A rail-mounted screw terminal needs its insulating body. Datum in mm: x from the middle, y up from the foot's tip, z forward from the back.
- Top-hat rail, 35 ± 0.3 wide, 1 thick: right edge x 17.4, underside y 4.3. Snaps on by hand.
- G rail, 1.5 thick: high lip ends at x -5.6, underside y 7.4; low lip starts 16.5 further right, underside y 1.4.
- Conductor bar, pressed in from the front: 25.2 long, 3 wide (5 within x ±2.65), centred on z 3.2, y 23.9 to 25.9. Takes 100 N downward at x ±8.
- Clamps at x ±8, 7 x 5 in plan (lower end 7.7), slide from y 17.1 to 31.1 without turning.
- Their screws, from above: 4.4 collar, top at y 33.4; captive, 0.75 free rise.
- Wires of 2.5 mm² enter both sides, under the bar.
- An M3 jumper screw reaches the bar's middle from above; 5 mm markers clip into the shoulders.
- Identical blocks stack 6.1 apart, aligned and insulated; an end plate covers the last one's front.
- 2,000,000 yearly; flame retardant.

Stacking decides the form: an open tray with a 0.6 mm back wall, whose front the next block closes. The last block in a row has live metal open to the touch until its end plate is on. I mould it in V0 polyamide 6 with half a degree of draft.

The bar lies on two ribs. Steps beside them carry it out to x ±4.4, which shortens the lever of the 100 N push to 3.6 mm. Two fingers with 0.25 mm barbs snap over its arms. The chambers fit closely round the clamps and stop them turning.

Each screw bore narrows to 4.15 mm at a lip from y 34.3. The 4.4 mm collar snaps past it once and then has 0.9 mm of rise, more than the 0.75 mm asked.

The foot's rigid hook and spring leg have groove roots 34.4 mm apart, so the leg still grips a 34.7 mm rail with 0.3 mm of bend. A notched nose and a slanted leg take the G rail.

On the back, 3 mm pegs press into the neighbour's 2.9 mm sockets and align the row.

The model, in FreeCAD:

```python
"""Housing."""

import FreeCAD as App
import Part
from FreeCAD import Vector
from math import radians, sqrt, tan

HAT_WIDTH, HAT_SHEET = 35, 1
HAT_WEB = 5.3  # from a flange's edge to the inner face of its web: 5, and 0.3 for the rail's tolerance
G_OPENING, G_SHEET, G_OFFSET = 16.5, 1.5, 6
HAT_PINCH, G_PINCH, RAIL_PLAY = 0.6, 0.3, 0.1  # the legs stay bent by the pinch; on top-hat rail it outlasts 0.3 of tolerance and 0.25 of swelling
HAT_RIGHT, HAT_LOW = 17.4, 4.3  # root and lower face of the rigid hook's groove
HAT_LEFT, HAT_HIGH = HAT_RIGHT - HAT_WIDTH + HAT_PINCH, HAT_LOW + HAT_SHEET + RAIL_PLAY
G_LEFT, G_LOW = -5.6, 1.4  # root of the nose's notch, lower face of the slanted leg's groove
G_RIGHT, G_HIGH = G_LEFT + G_OPENING + G_PINCH, G_LOW + G_SHEET + RAIL_PLAY
G_PAD = G_LOW + G_SHEET + G_OFFSET
G_LIP = HAT_RIGHT - HAT_WEB  # the slanted leg's jaw and toe are cut back to here, to hang free inside top-hat rail
THICK = 6.1
BACK, LEDGE = 0.6, 1.6  # back wall, and the ledges behind bar and wire
REST = 3.6  # the step beside each rib, which carries the bar under the screwdriver's push
AXIS = 3.2  # plane of the screws and wires
DRAFT = 0.5
LEAN = tan(radians(DRAFT))
HEIGHT, SIDE, FOOT_SIDE, FOOT_TOP, SHOULDER = 40.4, 18.3, 20, 16.1, 5.5
FLOOR, CEILING, SCREW_X = 16.7, 34.3, 8
CHAMBER_IN, CHAMBER_OUT, CHAMBER_END, CHAMBER_STEP = 4.4, 11.9, 12.8, 26.1
NOTCH, NOTCH_LOW, BEAD, BEAD_H = 3.45, 33.4, 0.15, 0.7  # the jumper notch
CHANNEL, WALL_END = 2.8, 29.7
RIB_IN, RIB_OUT, RIB_LEAD = 1.7, 3.5, 1.2
THROAT, THROAT_LOW, THROAT_HIGH = 13.9, 19.4, 24.3
MOUTH_LOW, MOUTH_HIGH, FUNNEL_KNEE = 17, 28.5, (15.9, 28)
GUIDE_H, GUIDE_PLAY = THICK - 2 * AXIS + LEDGE, 0.15  # wedges on the back centre the next block's funnels on its clamps
LUG_SIZE = (0.7, 1.6)  # two lugs on the back keep the ends of the next block's bar in their notches against the screws' torque
FINGER_ROOT, FINGER_TIP, BARB = 2.1, 1, 0.25  # the barbs are only as high as will strip
BARB_RAMP, BARB_LAND = 30, 0.25  # the catch slopes so many degrees off square, to strip off the core
SOCKET_AT, SOCKET_D, SOCKET_RIM = (15.1, 30.4), 2.9, 4.9
SOCKET_DEPTH, PEG_D, PEG_LENGTH, PEG_CHAMFER = 5, 3, 1.5, 0.3  # the pegs press into the next block's sockets
BORE_SIZE, NECK_BACK, NECK_LENGTH, NECK_LEAD = (4.7, 4.6), 1.9, 0.5, 1.5  # each bore's lip ends NECK_BACK behind the screw's axis
RING_AT, RING_D, RING_BORE = (-4.4, 3.4), 4.6, 3.3
POCKET_TOP, OVAL_AT, OVAL_SIZE = 15.3, (7.8, 14.7), (3, 1.3)
POCKET_DEPTH, OVAL_DEPTH, WEB = 3, 4, 1.3  # the large pockets are cored from the back too
PAIRED_CORINGS = [(13.4, 34.9, 5.4, -45), (13.6, 27.4, 1.7, 90), (14.9, 17.1, 2.6, -15)]
FOOT_CORING, CORING_W, CORING_DEPTH = (4.4, 15.1, 1.8, 0), 1.2, 4.5
SKIM, DECK_STEP, LEG_STEP = 0.1, 16.5, 7  # shallow steps in the open face: their depth and places
MARK_DEPTH = 0.2
LEG_LIP, HOOK_LIP = -15.95, 15.3  # the lips that reach under the flanges; the hook's is lengthened, to stay there when a wire's pull shifts the block
SPRING_LEG = [(-FOOT_SIDE, FOOT_TOP, 1.8), (-FOOT_SIDE, 12.5, 15), (-18.4, 6.2, 10), (-18.3, 2.9, 1), (-20.3, 2.9, 0.9), (-20.6, 5.3, 0.4),
              (-21.6, 5.3, 0.6), (-21.7, 2.1, 1.6), (-18.7, -0.4, 1.2), (-16.7, 1.7, 5), (LEG_LIP, HAT_LOW, 0.15), (HAT_LEFT, HAT_LOW, 0.1),
              (HAT_LEFT, HAT_HIGH, 0.1), (-16.2, 5.7, 0.3), (LEG_LIP, 6.4, 0.3), (-17.2, 7, 0.3), (-17.6, 10.5, 20), (-17.6, 14.7, 0.75), (-16.4, 14.7, 0.35)]
NOSE = [(-15.2, G_PAD, 1), (-12.1, G_PAD, 0.5), (-11.5, 9.3, 0.5), (G_LEFT, 9.3, 1), (G_LEFT, G_PAD - G_SHEET, 0.4), (-6.9, 6.2, 0.8),
        (-6.6, 3.4), (-2.2, 3.4), (-2.2, 4.8, 0.5), (4.5, 14.1, 0.9)]
SLANTED_LEG = [(9.7, 4.9, 3), (9.7, 0, 0.8), (G_LIP, 0, 0.8), (G_LIP, G_LOW, 0.2), (G_RIGHT, G_LOW, 0.1), (G_RIGHT, G_HIGH, 0.1), (G_LIP, 3.4, 0.4),
               (G_LIP, 4.7, 0.5), (11.1, 4.7, 0.3), (8, 13.7, 0.9), (10, 13.7, 0.7)]
HOOK = [(13, 5.8, 0.9), (16.5, 5.8, 0.5), (HAT_RIGHT, HAT_HIGH, 0.1), (HAT_RIGHT, HAT_LOW, 0.1), (HOOK_LIP, HAT_LOW, 0.2), (17, 3, 0.6),
        (FOOT_SIDE, 3, 2), (FOOT_SIDE, FOOT_TOP, 1.8)]
POCKETS = [[(-15.2, POCKET_TOP, 0.9), (-14.1, 10.1, 0.4), (-12.6, 10.1, 0.3), (-12.1, 10.7, 0.3), (-4.2, 10.7, 2.3), (-4.2, 5.8, 0.3),
            (-3.1, 5.8, 0.3), (3.8, POCKET_TOP, 0.9)],
           [(11.1, POCKET_TOP, 0.9), (14, 7.1, 0.5), (18.7, 7.1, 0.9), (18.7, POCKET_TOP, 0.9)]]
MARKER_SLOT = [(2.6, 0, 0.3), (2.15, 0.45, 0.3), (2.15, 1, 0.3), (2.65, 1.55, 0.3), (2.2, 2, 0.3)]  # one half, along and into the shoulder, for 5 mm markers
PAIRED_MARKS = [(5.5, 36.6, 1.9), (11.5, 36.6, 1.9), (12.6, 39.5, 0.9), (17.4, 34.6, 1), (2.6, 20.7, 1.4)]  # ejector marks: x, y, diameter
FOOT_MARKS = [(-18.7, 14.2, 1.4), (-18.7, 1.6, 1.4), (-21.1, 4.4, 0.9), (4.8, 15.3, 1.4), (10.6, 3.9, 1.4), (18.7, 5.9, 2)]
BAR_T = 2
BAR_Z = 23.9
BAR_TOP, BAR_PLAY = BAR_Z + BAR_T, 0.1
ARM_W = 3


def mirrored(corners):
    """The other half of a symmetric outline."""
    return [(-x, *rest) for x, *rest in reversed(corners)]


def both_sides(half):
    """That shape and its mirror image in the plane x = 0."""
    return half.fuse(half.mirror(Vector(0, 0, 0), Vector(1, 0, 0)))


def prism(points, along):
    """A straight prism: the polygon through those points, extruded along the vector."""
    return Part.Face(Part.makePolygon(points + points[:1])).extrude(along)


def profile(corners, level, inset=0):
    """A closed wire from corners (x, y) or (x, y, radius), at that level and moved inwards by the inset."""
    points = [Vector(c[0], c[1], level) for c in corners]
    if sum(a.x * b.y - a.y * b.x for a, b in zip(points, points[1:] + points[:1])) < 0:
        corners, points = corners[::-1], points[::-1]
    stops = []
    for i, corner in enumerate(corners):
        before = (points[i] - points[i - 1]).normalize()
        after = (points[(i + 1) % len(points)] - points[i]).normalize()
        turn, spread = before.cross(after).z, 1 + before.dot(after)
        inward = Vector(-before.y - after.y, before.x + after.x, 0) * (1 / spread)
        at = points[i] + inward * inset
        if len(corner) == 2:
            stops.append([at])
            continue
        side = 1 if turn > 0 else -1  # outer corners get tighter, inner ones wider
        radius = corner[2] - side * inset
        reach = radius * abs(turn) / spread
        middle = at + (inward - Vector(inward).normalize()) * (side * radius)
        stops.append([at - before * reach, middle, at + after * reach])
    edges = []
    for stop, following in zip(stops, stops[1:] + stops[:1]):
        if len(stop) == 3:
            edges.append(Part.Arc(*stop).toShape())
        edges.append(Part.LineSegment(stop[-1], following[0]).toShape())
    return Part.Wire(edges)


def drafted(corners, start, end, inset=0):
    """A prism of that outline which narrows by the mould's draft from one level to the other."""
    root = profile(corners, start, inset)
    tip = profile(corners, end, inset + LEAN * abs(end - start))
    return Part.makeLoft([root, tip], True, True)


def slot(length, width, level):
    """A closed wire round a slot along x, centred on the z axis."""
    x, y = (length - width) / 2, width / 2
    a, b, c, d = Vector(-x, -y, level), Vector(x, -y, level), Vector(x, y, level), Vector(-x, y, level)
    return Part.Wire([
        Part.LineSegment(a, b).toShape(),
        Part.Arc(b, Vector(x + y, 0, level), c).toShape(),
        Part.LineSegment(c, d).toShape(),
        Part.Arc(d, Vector(-x - y, 0, level), a).toShape(),
    ])


def drafted_slot(length, width, depth, angle=0):
    """A slot which narrows by the mould's draft from the XY plane on."""
    narrowing = 2 * LEAN * abs(depth)
    body = Part.makeLoft([slot(length, width, 0), slot(length - narrowing, width - narrowing, depth)], True, True)
    return body.rotated(Vector(0, 0, 0), Vector(0, 0, 1), angle)


def marker_slot():
    """Corners of the undercut slot in the right shoulder, from below."""
    x, y, k = SIDE - SHOULDER / 2, HEIGHT - SHOULDER / 2, sqrt(0.5)
    return [(x + k * (along - into), y - k * (along + into), r) for along, into, r in MARKER_SLOT + mirrored(MARKER_SLOT)]


def bores():
    """The screwdriver's two bores. A screw's collar is pressed past a lip on the thick back wall, which keeps the screw from falling out."""
    start, neck, wall = CEILING - SKIM, CEILING + NECK_LENGTH, BORE_SIZE[1] / 2
    lip = [(-wall, start), (-NECK_BACK, start), (-NECK_BACK - LEAN * NECK_LENGTH, neck), (-wall, neck + NECK_LEAD)]
    lip_body = prism([Vector(SCREW_X - BORE_SIZE[0], y, AXIS + z) for z, y in lip], Vector(2 * BORE_SIZE[0], 0, 0))
    bore = drafted_slot(*BORE_SIZE, HEIGHT - start).rotated(Vector(0, 0, 0), Vector(1, 0, 0), 90)
    return both_sides(bore.translated(Vector(SCREW_X, HEIGHT, AXIS)).cut(lip_body))


def finger_room():
    """Corners, across the thickness, of the gap into which a finger bends."""
    return [(BAR_TOP + FINGER_TIP, THICK), (BAR_TOP + FINGER_ROOT, LEDGE), (WALL_END, LEDGE), (WALL_END + LEAN * (THICK - LEDGE), THICK)]


def guides():
    """On the back: the wedges that stand in the next block's funnels as their fourth side, and the lugs that back its bar."""
    funnel = [(CHAMBER_END, THROAT_LOW), (THROAT, THROAT_LOW), (SIDE, MOUTH_LOW), (SIDE, MOUTH_HIGH), FUNNEL_KNEE, (THROAT, THROAT_HIGH),
              (CHAMBER_END, THROAT_HIGH)]
    right = CHAMBER_END - GUIDE_PLAY
    left, low = right - LUG_SIZE[0], BAR_TOP - LUG_SIZE[1]
    lug = [(left, low), (right, low), (right, BAR_TOP), (left, BAR_TOP)]
    slope = prism([Vector(THROAT, 0, -GUIDE_H), Vector(SIDE, 0, -GUIDE_H), Vector(SIDE, 0, 0)], Vector(0, HEIGHT, 0))
    wedge = drafted(funnel, 0, -GUIDE_H, GUIDE_PLAY).cut(slope)
    return both_sides(wedge.fuse(drafted(lug, 0, -GUIDE_H)))


catch = AXIS + ARM_W / 2 + BAR_PLAY
crest = catch + BARB * tan(radians(BARB_RAMP))
deck = [(SIDE, MOUTH_LOW), (THROAT, THROAT_LOW, 0.3), (CHAMBER_END, THROAT_LOW, 0.2), (CHAMBER_END, FLOOR), (RIB_OUT, FLOOR),
        (RIB_OUT, BAR_Z + SKIM, 0.4), (RIB_IN, BAR_Z + SKIM, 0.4), (RIB_IN, FLOOR)]
shoulder = [(SIDE, HEIGHT - SHOULDER, 0.5), (SIDE - SHOULDER, HEIGHT, 0.5)]
tower = [(CHAMBER_IN, BAR_TOP - 2 * BARB), (CHAMBER_IN, CEILING), (CHAMBER_OUT, CEILING), (CHAMBER_OUT, CHAMBER_STEP, 0.3),
         (CHAMBER_END, CHAMBER_STEP), (CHAMBER_END, THROAT_HIGH, 0.2), (THROAT, THROAT_HIGH, 0.2), FUNNEL_KNEE, (SIDE, MOUTH_HIGH),
         shoulder[0], *marker_slot(), shoulder[1], (NOTCH - BEAD, HEIGHT, 0.3), (NOTCH - BEAD, HEIGHT - BEAD_H + BEAD, 0.2),
         (NOTCH, HEIGHT - BEAD_H), (NOTCH, NOTCH_LOW)]
wall = [(SIDE, FOOT_TOP), *shoulder, (NOTCH + BACK, HEIGHT), (NOTCH + BACK, NOTCH_LOW)]
sockets = [SOCKET_AT, *mirrored([SOCKET_AT])]

# Sloping funnel floors, and the ledges that guide the yokes and seat the bar
funnel_floor = [(CHAMBER_END, 0), (SIDE, 0), (SIDE - LEAN * BACK, BACK), (THROAT, LEDGE), (CHAMBER_END + LEAN * LEDGE, LEDGE)]
housing = prism([Vector(x, MOUTH_LOW - SKIM, z) for x, z in funnel_floor], Vector(0, MOUTH_HIGH - MOUTH_LOW + 2 * SKIM, 0))
for x0, x1, low, top, level in ((CHANNEL, CHAMBER_IN, FOOT_TOP, BAR_TOP, LEDGE), (CHANNEL, CHAMBER_IN, FOOT_TOP, BAR_Z, REST),
                                (CHAMBER_OUT, THROAT, BAR_Z, MOUTH_HIGH, LEDGE)):
    housing = housing.fuse(drafted([(x0, low), (x1, low), (x1, top), (x0, top)], 0, level))
housing = both_sides(housing)

# Back wall, towers, and the foot with the funnels' lower lips and the ribs
housing = housing.fuse(drafted(wall + mirrored(wall), 0, BACK))
housing = housing.fuse(drafted(tower + mirrored(tower), 0, THICK))
housing = housing.fuse(drafted(SPRING_LEG + NOSE + SLANTED_LEG + HOOK + deck + mirrored(deck), 0, THICK))

# Two fingers: room to bend above them, and below them the bar's seat behind a barb
bar_seat = [(BAR_Z, LEDGE), (BAR_TOP, LEDGE), (BAR_TOP, catch), (BAR_TOP - BARB, crest), (BAR_TOP - BARB, crest + BARB_LAND),
            (BAR_TOP + SKIM, THICK), (BAR_Z - RIB_LEAD, THICK), (BAR_Z, crest + BARB_LAND)]
for outline in (finger_room(), bar_seat):
    housing = housing.cut(prism([Vector(-CHAMBER_IN, y, z) for y, z in outline], Vector(2 * CHAMBER_IN, 0, 0)))
bar_room = Part.makeBox(2 * CHANNEL, BAR_T, THICK, Vector(-CHANNEL, BAR_Z, BACK))
housing = housing.cut(bar_room)

# Jumper channel, round at the back
flat = sqrt(CHANNEL**2 - (AXIS - BACK) ** 2)
bend_x, bend_z = CHANNEL * sqrt(0.75), AXIS - CHANNEL / 2
brim = CHANNEL + LEAN * (THICK - AXIS)
back_left, back_right = Vector(-flat, BAR_TOP, BACK), Vector(flat, BAR_TOP, BACK)
left, right = Vector(-CHANNEL, BAR_TOP, AXIS), Vector(CHANNEL, BAR_TOP, AXIS)
brim_left, brim_right = Vector(-brim, BAR_TOP, THICK), Vector(brim, BAR_TOP, THICK)
channel_wire = Part.Wire([
    Part.LineSegment(back_left, back_right).toShape(),
    Part.Arc(back_right, Vector(bend_x, BAR_TOP, bend_z), right).toShape(),
    Part.LineSegment(right, brim_right).toShape(),
    Part.LineSegment(brim_right, brim_left).toShape(),
    Part.LineSegment(brim_left, left).toShape(),
    Part.Arc(left, Vector(-bend_x, BAR_TOP, bend_z), back_left).toShape(),
])
channel = Part.Face(channel_wire).extrude(Vector(0, NOTCH_LOW - BAR_TOP, 0))
housing = housing.cut(channel).cut(bores())

# Pockets of the foot, from both sides
for pocket in POCKETS:
    housing = housing.cut(drafted(pocket, THICK, THICK - POCKET_DEPTH))
    housing = housing.cut(drafted(pocket, 0, THICK - POCKET_DEPTH - WEB))
housing = housing.cut(drafted_slot(*OVAL_SIZE, -OVAL_DEPTH).translated(Vector(*OVAL_AT, THICK)))
for x, y, length, angle in [FOOT_CORING, *PAIRED_CORINGS, *((-x, y, length, -angle) for x, y, length, angle in PAIRED_CORINGS)]:
    housing = housing.cut(drafted_slot(length, CORING_W, CORING_DEPTH, angle).translated(Vector(x, y, 0)))

# Wedges and lugs, ring, sockets and pegs
housing = housing.fuse(guides())
ring_at = Vector(*RING_AT, 0)
ring = Part.makeCone(RING_D / 2, RING_D / 2 - LEAN * THICK, THICK, ring_at)
housing = housing.fuse(ring.rotated(ring_at, Vector(0, 0, 1), 90))  # turned to bury the cone's seam in the nose
housing = housing.cut(Part.makeCone(RING_BORE / 2 - LEAN * THICK, RING_BORE / 2, THICK, ring_at))
for at in sockets:
    socket = Part.makeCone(SOCKET_D / 2 - LEAN * SOCKET_DEPTH, SOCKET_D / 2, SOCKET_DEPTH, Vector(*at, THICK - SOCKET_DEPTH))
    peg = Part.makeCone(PEG_D / 2 - LEAN * PEG_LENGTH, PEG_D / 2, PEG_LENGTH, Vector(*at, -PEG_LENGTH))
    peg_end = min(peg.Faces, key=lambda face: face.CenterOfMass.z)
    housing = housing.cut(socket)
    housing = housing.fuse(peg.makeChamfer(PEG_CHAMFER, peg_end.Edges))

# Ejector marks, the rims of sockets and ring, and the steps at the deck and the leg's tip
rims = [(*at, SOCKET_RIM) for at in sockets] + [(*RING_AT, RING_D + 2 * MARK_DEPTH)]
for x, y, d in PAIRED_MARKS + mirrored(PAIRED_MARKS) + FOOT_MARKS + rims:
    mark = Part.makeCone(d / 2 - MARK_DEPTH, d / 2, MARK_DEPTH, Vector(x, y, THICK - MARK_DEPTH))
    housing = housing.cut(mark)
deck_step = Part.makeBox(2 * FOOT_SIDE, BAR_Z - DECK_STEP, SKIM, Vector(-FOOT_SIDE, DECK_STEP, THICK - SKIM))
leg_step = Part.makeBox(FOOT_SIDE, FOOT_TOP, SKIM, Vector(LEG_LIP - FOOT_SIDE, LEG_STEP - FOOT_TOP, THICK - SKIM))
housing = housing.cut(deck_step).cut(leg_step)

result = housing.removeSplitter()
Part.show(result)
```
